One cross shaft works all four poles of a 690 V switch. In each pole this part turns with the shaft, drives two links in opposite directions, and keeps the shaft insulated from live contacts. We need 80,000 a year.

Datum: shaft axis and the pole's middle plane.

- Shaft: 8 mm square, corners R 0.5, slid through from the side.
- Housing: bearing bores of 14.3 to 14.5 mm, from 10.2 to 18 mm on each side of the plane. The next pole begins at 18 mm.
- Links: 4 mm pins at radius 12.5 mm, 180° apart. The links' forks are 5.4 mm wide inside, and their eyes reach in to radius 8.2 mm. With the contacts open, the links stand 107° off the line from shaft to pin, and their straight sides, 4.3 mm from the pin's centre, come in to radius 7.6 mm.

It swings 72°. Worst case: a contact has welded and the handle is forced, so one link pulls with 2.3 kN, 48° off the line from shaft to pin (lever 9.3 mm).

The part must insulate and also carry 2.3 kN, so it is moulded in PBT-GF30 V0, parted in the middle plane of its arms.

A sleeve 35.2 mm long covers the shaft through nearly the whole 36 mm pole. Its ends, about 14 mm in diameter, are the journals. Between them the hub is 14.8 mm, which leaves 0.8 mm to the links' eyes, but only 0.2 mm to their sides when the contacts are open. So the hub can't grow.

The arms are 5 mm thick, for 0.2 mm of play on each side in the forks. In the welded case:

- **Eye:** (9.5 - 4.1) x 5 = 27 mm², so 2300 / 27 = 85 MPa.
- **Arm at the hub:** 11.3 x 5 mm. The cross pull of 1.7 kN at 5.1 mm gives about 82 MPa in bending; the 1.5 kN along the arm adds 27 MPa.

That makes about 110 MPa, against some 130 MPa at break. The margin is small, so the arms widen toward the hub.

The model, in CadQuery:

```python
"""Crank. Sleeves the cross shaft through one pole; its arms lie along X."""

import cadquery as cq

PITCH = 36
DRAFT = 1
SIDE = PITCH / 2
SHAFT_SQUARE = 8
SHAFT_CORNER = 0.5
CRANK_R = 12.5
PIN_HOLE = 4.12
JOURNAL_D = 14
CRANK_W = 9.5
CRANK_T = 5
CRANK_HUB = 14.8
CARRIER_W = 20


def post(d, length, lean=DRAFT):
    """A round boss that has the diameter d at mid-plane and narrows toward both ends."""
    return cq.Workplane("XY").circle(d / 2).extrude(length, both=True, taper=lean)


# the arms widen toward the hub
arms = (
    cq.Workplane("XY")
    .moveTo(CRANK_R, CRANK_W / 2)
    .lineTo(0, JOURNAL_D / 2)
    .lineTo(-CRANK_R, CRANK_W / 2)
    .threePointArc((-CRANK_R - CRANK_W / 2, 0), (-CRANK_R, -CRANK_W / 2))
    .lineTo(0, -JOURNAL_D / 2)
    .lineTo(CRANK_R, -CRANK_W / 2)
    .threePointArc((CRANK_R + CRANK_W / 2, 0), (CRANK_R, CRANK_W / 2))
    .close()
    .extrude(CRANK_T / 2, both=True, taper=DRAFT)
)

square = (
    cq.Sketch()
    .rect(SHAFT_SQUARE + 0.15, SHAFT_SQUARE + 0.15)
    .vertices()
    .fillet(SHAFT_CORNER)
    .reset()
)
bore = cq.Workplane("XY").placeSketch(square).extrude(2 * SIDE, both=True, taper=-0.6)

pins = (
    cq.Workplane("XY")
    .rarray(2 * CRANK_R, 1, 2, 1)
    .circle(PIN_HOLE / 2)
    .extrude(CRANK_T, both=True)
)

crank = (
    arms
    .union(post(CRANK_HUB, CARRIER_W / 2, DRAFT / 2))
    .union(post(JOURNAL_D + 0.1, SIDE - 0.4, DRAFT / 2))
    .cut(bore)
    .cut(pins)
)

result = crank
```
